For an RC servo, 50,000 a year: the cover that closes the gear space, holds the upper shaft ends and mounts the servo.

- Datum: centre of the servo's base, z up, output toward +y; mm.
- Case below: 40.9×20.2, joint z 27.1, with a lip 0.8 high, 0.9 in from the outside; four 2 mm tapping screws enter 5.9 deep at x ±7.9, y ±18.25.
- Tray: mounting face z 27.5, grommet holes 4.2 on 48.5×10, open outward.
- Output bearing: 6×10×3, y 10.45, from z 35.7, 305 N; the horn's spline starts at z 39.4.
- Pin bushes, 1.5 long: 6.5 across, y −0.55, from z 35.1, 310 N, its pin 0.3 longer; 3.0 across, y −9.55, from z 35.6.
- Third gear: 14.8 across, y −0.55, z 33.1 to 35.3, with a dish in its top, 9.1 across and 0.5 deep, round the bush.
- Output gear: 17.3 across, y 10.45, teeth up to z 32.7.
- Output gear's lug: radii 5.3 to 8.64, 25.7° wide, top z 35.5, outer top edge bevelled 1.1; stop it at ±94° from +y against 2.94 N m.
- Label: 16.1×9.9×0.2, on top.

Bearing, bushes, stops and mounting lugs must all keep their places to each other, so one injection moulding carries them. PA6-GF30 has the stiffness for seats loaded with about 300 N.

The bearing is pressed into a 9.92 mm seat, whose shoulder touches only the outer ring. A conical boss surrounds it. The bushes go into bosses with 1 mm walls, in sockets 0.05 mm tight, and the larger has a pocket above it for the longer pin.

Two posts along the side walls stop the lug. Their faces lie flat against it at ±94°: 423 N on 7.4 mm² is 57 MPa. They are cored to avoid thick lumps of plastic, and start at z 33.1.

The lugs are 2.3 mm thick, each with a rib between its holes and a bevel at its root. Screw pilots are 1.7 mm and blind, so no screw shows on top. A raised panel, cored from below, has a 0.3 mm recess that protects the label's edge.

The model, in CadQuery:

```python
"""Top cover."""

from math import radians, tan
import cadquery as cq

LENGTH, WIDTH, CORNER_R = 40.9, 20.2, 1.4
LOWER_SEAM, UPPER_SEAM, SHOULDER_Z = 5.4, 27.1, 37.4
DRAFT = 0.5
EDGE_R = 0.3
ROOF_R = 0.5
INSIDE_R = 0.4
WALL = 1.25
COVER_WALL = 1.0
ROOF = 1.2
LIP_H = 0.8
TOP_SKIRT = 0.85
SCREW_INSET, POST_R = 2.2, 2.15  # corner screws and their posts
SCREW_X, SCREW_Y = WIDTH / 2 - SCREW_INSET, LENGTH / 2 - SCREW_INSET
PILOT_D = 1.7
LEAD_IN = 0.3
NOSE_PILOT_L = 6.8
TAIL_PILOT_L = 8.3
NOSE_Y, NOSE_Z, NOSE_R, TAIL_BEVEL, TAIL_R = -5.5, 34.7, 12, 2.2, 0.6
PANEL_W, PANEL_Z, PANEL_REAR, PANEL_FRONT, PANEL_RAKE, PANEL_DRAFT, PANEL_R = 18.0, 38.3, -0.3, -12.3, 45, 7, 0.8
RECESS_W, RECESS_L, RECESS_Y, RECESS_DEPTH = 16.9, 10.7, -6.6, 0.3
PAD_W, PAD_FRONT, PAD_REAR, PAD_Z, PAD_NOTCH_R = 18.2, 1.1, 17.9, 37.65, 3.0
PIN_CAP_R, PIN_CAP_Z = 2.2, 38.5
CONE_FOOT_R, CONE_TOP_R, CONE_Z, DISC_R, DISC_Z, SHAFT_HOLE = 7.3, 5.9, 39.4, 5.0, 39.75, 6.4
LUG_SPAN, LUG_W, LUG_Z, LUG_T, LUG_ROOT, LUG_R = 54.2, 18.4, 27.5, 2.3, 0.45, 0.2
MOUNT_PITCH_X, MOUNT_PITCH_Y, MOUNT_D, MOUNT_SLOT = 10, 48.5, 4.2, 2.5  # standard servo mount, 48.5 x 10
LUG_RIB_W, LUG_RIB_H = 1.1, 1.2
MOTOR_PINION, FIRST_WHEEL = (0.3, 9, 0.35, 0.01), (0.3, 48, -0.35, 0.06)
FIRST_PINION, SECOND_WHEEL = (0.3, 12, 0.3, 0.015), (0.3, 48, -0.3, 0.05)
SECOND_PINION, THIRD_WHEEL = (0.3, 12, 0.3, 0.015), (0.3, 48, -0.3, 0.015)
THIRD_PINION, OUTPUT_WHEEL = (0.4, 13, 0.4, 0.015), (0.4, 42, -0.4, 0.02)
STAGES = [(OUTPUT_WHEEL, THIRD_PINION), (THIRD_WHEEL, SECOND_PINION), (SECOND_WHEEL, FIRST_PINION), (FIRST_WHEEL, MOTOR_PINION)]
CENTRES = [wheel[0] * (wheel[1] + pinion[1]) / 2 for wheel, pinion in STAGES]
OUTPUT_Y = LENGTH / 2 - 10
CENTRE_Y = OUTPUT_Y - CENTRES[0]
SECOND_Y = CENTRE_Y - CENTRES[1]
END_PLAY = 0.2
PROUD = 0.1
GEAR_ROOM = 0.25
BREAK = 0.1
WHEEL_GAP = 2 * END_PLAY  # between wheels that overlap: half of it is left when one floats up
FIRST_Z, FIRST_FACE, SECOND_FACE, THIRD_FACE, OUTPUT_FACE = 25.2, 1.0, 1.2, 2.2, 4.5  # the lowest wheel's underside, and the wheels' widths
SECOND_Z = FIRST_Z + FIRST_FACE + WHEEL_GAP
OUTPUT_Z = SECOND_Z + SECOND_FACE + WHEEL_GAP
THIRD_Z = OUTPUT_Z + OUTPUT_FACE + WHEEL_GAP
DISH_DEPTH = 0.5
THRUST = 0.1  # a pinion's end stands proud of its wheel
THIRD_STUB_L = THIRD_FACE - DISH_DEPTH + THRUST
SECOND_TOP, THIRD_TOP = THIRD_Z + THIRD_FACE + THRUST, THIRD_Z + THIRD_STUB_L
BUSH_D, SMALL_BUSH_D, BUSH_L, BUSH_WALL, BUSH_PRESS = 6.5, 3.0, 1.5, 1.0, 0.05
UPPER_BUSH_Z = THIRD_TOP + END_PLAY
SMALL_BUSH_Z = SECOND_TOP + END_PLAY
PIN_ROOM_D, PIN_ROOM_H = 2.4, 0.6  # over the upper bush, so that the centre pin passes right through it
UPPER_BEARING = (6, 10, 3, 0.5)
UPPER_BEARING_Z = 35.7
RING_RELIEF = 0.2
SEAT_PRESS = 0.08
TRAVEL, OVERTRAVEL = 90, 4  # the controller's limit each way, and how far past it the stops lie
STOP_ARC = 3 * 360 / OUTPUT_WHEEL[1]
STOP_POST_X, STOP_POST_L, STOP_CORE_W, STOP_CORE_L = 5.1, 9, 1.4, 3.0
SCREW_PLACES = [(sx * SCREW_X, sy * SCREW_Y) for sy in (-1, 1) for sx in (-1, 1)]


def tip_radius(gear):
    module, teeth, shift, _ = gear
    return module * (teeth / 2 + 1 + shift)


def level(z, x=0, y=0):
    return cq.Workplane("XY", origin=(x, y, z))


def turned(profile, x=0, y=0, z=0):
    """A half section (radius, height), revolved about an upright axis."""
    return cq.Workplane("XZ", origin=(x, y, z)).polyline(profile).close().revolve(360, (0, 0, 0), (0, 1, 0))


def rounded(width, length, radius):
    return cq.Sketch().rect(width, length).vertices().fillet(radius)


def room_plan(z, inset, posts, inside=INSIDE_R):
    """The outline of a room inside the case, between the corner posts."""
    x, y = WIDTH / 2 - inset, LENGTH / 2 - inset
    post_x, post_y = SCREW_X - posts, SCREW_Y - posts
    corner = [(x, post_y - inside), (x - inside, post_y), (SCREW_X, post_y),
              (post_x, SCREW_Y), (post_x, y - inside), (post_x - inside, y)]
    points = (corner + [(-px, py) for px, py in reversed(corner)]
              + [(-px, -py) for px, py in corner] + [(px, -py) for px, py in reversed(corner)])
    plan = level(z).moveTo(*points[-1])
    for start, end in zip(points[::2], points[1::2]):
        plan = plan.lineTo(*start).tangentArcPoint(end, relative=False)
    return plan.close()


def case_room(z, wall, depth):
    """The room inside a case part, narrowing by its draft from the plane of its open rim."""
    lean = depth * tan(radians(DRAFT))
    rim = room_plan(z, wall, POST_R).val()
    end = room_plan(z + depth, wall + lean, POST_R + lean, INSIDE_R - lean).val()
    return cq.Workplane(obj=cq.Solid.makeLoft([rim, end], True))


def roof_profile(under=0):
    """The top cover from the side: sloping nose, level shoulder and bevelled tail; with under, the ceiling."""
    end, top = LENGTH / 2, SHOULDER_Z - under
    tail = end - TAIL_BEVEL - under * tan(radians(22.5))
    return (
        cq.Workplane("YZ")
        .polyline([(-end, LOWER_SEAM), (end, LOWER_SEAM), (end, top - (end - tail)), (tail, top), (NOSE_Y, top), (-end, NOSE_Z - under)])
        .close()
        .extrude(WIDTH, both=True)
        .edges(cq.selectors.NearestToPointSelector((0, NOSE_Y, top)))
        .fillet(NOSE_R - under)
        .edges(cq.selectors.NearestToPointSelector((0, tail, top)))
        .fillet(TAIL_R)
    )


def roof_edges(body):
    """Where the roof meets the upright walls."""
    faces = body.faces().vals()
    walls = [edge for face in faces if abs(face.normalAt().z) < 0.1 for edge in face.Edges()]
    return [edge for face in faces if face.normalAt().z > 0.5 for edge in face.Edges() if any(edge.isSame(wall) for wall in walls)]


def blind_hole(diameter, depth, place, taper=0):
    """A flat-bottomed hole with a lead-in, going up from its place; if it is drafted, it has its diameter half way up."""
    r, lean = diameter / 2, depth / 2 * tan(radians(taper))
    return turned([(0, 0), (0, depth), (r - lean, depth), (r + lean, LEAD_IN), (r + lean + LEAD_IN * tan(radians(30)), 0)], *place)


lug_top, ceiling, panel_foot = LUG_Z + LUG_T, SHOULDER_Z - ROOF, NOSE_Z
panel_ceiling = PANEL_Z - RECESS_DEPTH - ROOF
_, outside, width, ring = UPPER_BEARING
bushes = [(CENTRE_Y, UPPER_BUSH_Z, BUSH_D), (SECOND_Y, SMALL_BUSH_Z, SMALL_BUSH_D)]
spread, rake = (PANEL_Z - panel_foot) * tan(radians(PANEL_DRAFT)), (PANEL_Z - panel_foot) * tan(radians(PANEL_RAKE))

# raised panel over the second and third gear
panel_front = (
    cq.Workplane("YZ")
    .polyline([(PANEL_FRONT - rake, panel_foot), (PANEL_FRONT, PANEL_Z), (-LENGTH / 2, PANEL_Z), (-LENGTH / 2, panel_foot)])
    .close()
    .extrude(WIDTH, both=True)
)
panel = (
    level(panel_foot, y=PANEL_REAR + spread - LENGTH / 4)
    .rect(PANEL_W + 2 * spread, LENGTH / 2)
    .extrude(PANEL_Z - panel_foot, taper=PANEL_DRAFT)
    .cut(panel_front)
)
panel = (
    panel.edges()
    .filter(lambda e: e.Center().y < PANEL_FRONT and e.BoundingBox().zlen > 1)
    .fillet(PANEL_R)
    .faces(">Z")
    .edges()
    .fillet(EDGE_R / 2)
)

room = case_room(UPPER_SEAM, COVER_WALL, SHOULDER_Z - UPPER_SEAM).intersect(roof_profile(ROOF))
room = room.newObject(roof_edges(room)).fillet(EDGE_R)
room = room.union(room_plan(UPPER_SEAM, TOP_SKIRT, POST_R).extrude(LIP_H + END_PLAY))  # rebate for the lip
# the panel is cored from below
front, rear, low = PANEL_FRONT + ROOF * tan(radians(PANEL_RAKE / 2)), PANEL_REAR - ROOF, NOSE_Z - ROOF
room = room.union(
    cq.Workplane("YZ")
    .polyline([(front - (panel_ceiling - low), low), (rear, low), (rear, panel_ceiling), (front, panel_ceiling)])
    .close()
    .extrude(PANEL_W / 2 - COVER_WALL, both=True)
)
for y, z, size in bushes:  # bosses for the pin bushes
    room = room.cut(level(z + PROUD, y=y).circle(size / 2 + BUSH_WALL).extrude(PANEL_Z - z))
# cored stop posts along the side walls meet the stop lug face to face
lean = tan(radians(TRAVEL + OVERTRAVEL + STOP_ARC / 2 - 90))
stop_core = (
    level(THIRD_Z, WIDTH / 2 - COVER_WALL - BREAK - STOP_CORE_W / 2, OUTPUT_Y - STOP_POST_L + WALL + STOP_CORE_L / 2)
    .placeSketch(rounded(STOP_CORE_W, STOP_CORE_L, INSIDE_R))
    .extrude(ceiling - THIRD_Z)
)
stop_posts = (
    level(THIRD_Z, y=OUTPUT_Y)
    .polyline([(STOP_POST_X, -STOP_POST_L), (WIDTH / 2, -STOP_POST_L), (WIDTH / 2, -WIDTH / 2 * lean), (STOP_POST_X, -STOP_POST_X * lean)])
    .close()
    .extrude(ceiling - THIRD_Z)
    .cut(stop_core)
    .mirror("YZ", union=True)
    .cut(level(THIRD_Z, y=CENTRE_Y).circle(tip_radius(THIRD_WHEEL) + GEAR_ROOM).extrude(ceiling - THIRD_Z))
)
room = room.cut(stop_posts)

# mounting lugs with slotted holes
lugs = (
    level(LUG_Z)
    .placeSketch(rounded(LUG_W, LUG_SPAN, EDGE_R))
    .extrude(LUG_T)
    .faces(">Z")
    .edges()
    .fillet(LUG_R)
    .cut(level(LUG_Z).rarray(MOUNT_PITCH_X, MOUNT_PITCH_Y, 2, 2).circle(MOUNT_D / 2).extrude(LUG_T))
    .cut(level(LUG_Z).rarray(MOUNT_PITCH_X, LUG_SPAN, 2, 2).rect(MOUNT_SLOT, LUG_SPAN - MOUNT_PITCH_Y).extrude(LUG_T))
)

cover = (
    level(UPPER_SEAM)
    .placeSketch(rounded(WIDTH, LENGTH, CORNER_R))
    .extrude(PANEL_Z - UPPER_SEAM, taper=2 * DRAFT)
    .intersect(roof_profile())
)
cover = cover.newObject(roof_edges(cover)).fillet(ROOF_R)
cover = cover.union(panel)
cover = (
    cover.edges("|X")
    .filter(lambda e: WALL - LENGTH / 2 < e.Center().y < PANEL_FRONT - WALL)
    .fillet(EDGE_R)  # the panel's foot blends into the roof
)
# low pad round the boss, notched round the centre pin's cap
pad = (
    level(SHOULDER_Z, y=(PAD_FRONT + PAD_REAR) / 2)
    .placeSketch(rounded(PAD_W, PAD_REAR - PAD_FRONT, EDGE_R))
    .extrude(PAD_Z - SHOULDER_Z)
    .cut(level(SHOULDER_Z, y=CENTRE_Y).circle(PAD_NOTCH_R).extrude(PAD_Z - SHOULDER_Z))
)
cover = cover.union(pad)
# recess for the label
cover = cover.cut(
    level(PANEL_Z - RECESS_DEPTH, y=RECESS_Y).placeSketch(rounded(RECESS_W, RECESS_L, EDGE_R)).extrude(RECESS_DEPTH)
)
# half-round cap over the centre pin
pin_cap = (
    level(SHOULDER_Z, y=CENTRE_Y)
    .circle(PIN_CAP_R)
    .extrude(PIN_CAP_Z - SHOULDER_Z)
    .intersect(level(SHOULDER_Z, y=RECESS_Y + RECESS_L / 2).box(WIDTH, WIDTH, PIN_CAP_Z - SHOULDER_Z, centered=(True, False, False)))
)
cover = cover.union(pin_cap)
# bearing boss: a cone and a disc
boss = turned([(0, PAD_Z), (CONE_FOOT_R, PAD_Z), (CONE_TOP_R, CONE_Z), (DISC_R, CONE_Z), (DISC_R, DISC_Z), (0, DISC_Z)], y=OUTPUT_Y)
boss = (
    boss.edges()
    .filter(lambda e: e.geomType() == "CIRCLE" and abs(e.radius() - CONE_TOP_R) < 0.01)
    .fillet(EDGE_R)
    .faces(">Z")
    .edges()
    .fillet(EDGE_R / 2)
)
cover = cover.union(boss)
cover = (
    cover.edges()
    .filter(lambda e: e.geomType() == "CIRCLE" and abs(e.radius() - CONE_FOOT_R) < 0.01)
    .fillet(EDGE_R)
)
cover = cover.union(lugs)
for end in (-1, 1):  # a bevel along each lug's root and a rib between its holes
    wall, inner = end * LENGTH / 2, end * (LENGTH - COVER_WALL) / 2
    for reach, high, wide in ((LUG_ROOT, LUG_ROOT, WIDTH - 2 * CORNER_R), ((LUG_SPAN - LENGTH) / 2 - EDGE_R, LUG_RIB_H, LUG_RIB_W)):
        cover = cover.union(
            cq.Workplane("YZ")
            .polyline([(inner, lug_top), (wall + end * reach, lug_top), (wall, lug_top + high), (inner, lug_top + high)])
            .close()
            .extrude(wide / 2, both=True)
        )
cover = cover.cut(room)
seat, seat_top = (outside - SEAT_PRESS) / 2, UPPER_BEARING_Z + width  # bearing seat: its shoulder bears on the outer ring only
cover = cover.cut(
    turned([(0, ceiling), (STOP_POST_X - BREAK / 2, ceiling), (seat, ceiling + LEAD_IN), (seat, seat_top), (outside / 2 - ring, seat_top),
            (outside / 2 - ring, seat_top + RING_RELIEF), (SHAFT_HOLE / 2, seat_top + RING_RELIEF), (SHAFT_HOLE / 2, DISC_Z), (0, DISC_Z)],
           y=OUTPUT_Y)
)
for y, z, size in bushes:
    cover = cover.cut(blind_hole(size - BUSH_PRESS, BUSH_L - PROUD, (0, y, z + PROUD)))
cover = cover.cut(level(UPPER_BUSH_Z + BUSH_L, y=CENTRE_Y).circle(PIN_ROOM_D / 2).extrude(PIN_ROOM_H))
for x, y in SCREW_PLACES:  # pilots for the case screws, cored up to the roof
    cover = cover.cut(blind_hole(PILOT_D, NOSE_PILOT_L if y < 0 else TAIL_PILOT_L, (x, y, UPPER_SEAM), DRAFT))

result = cover
```
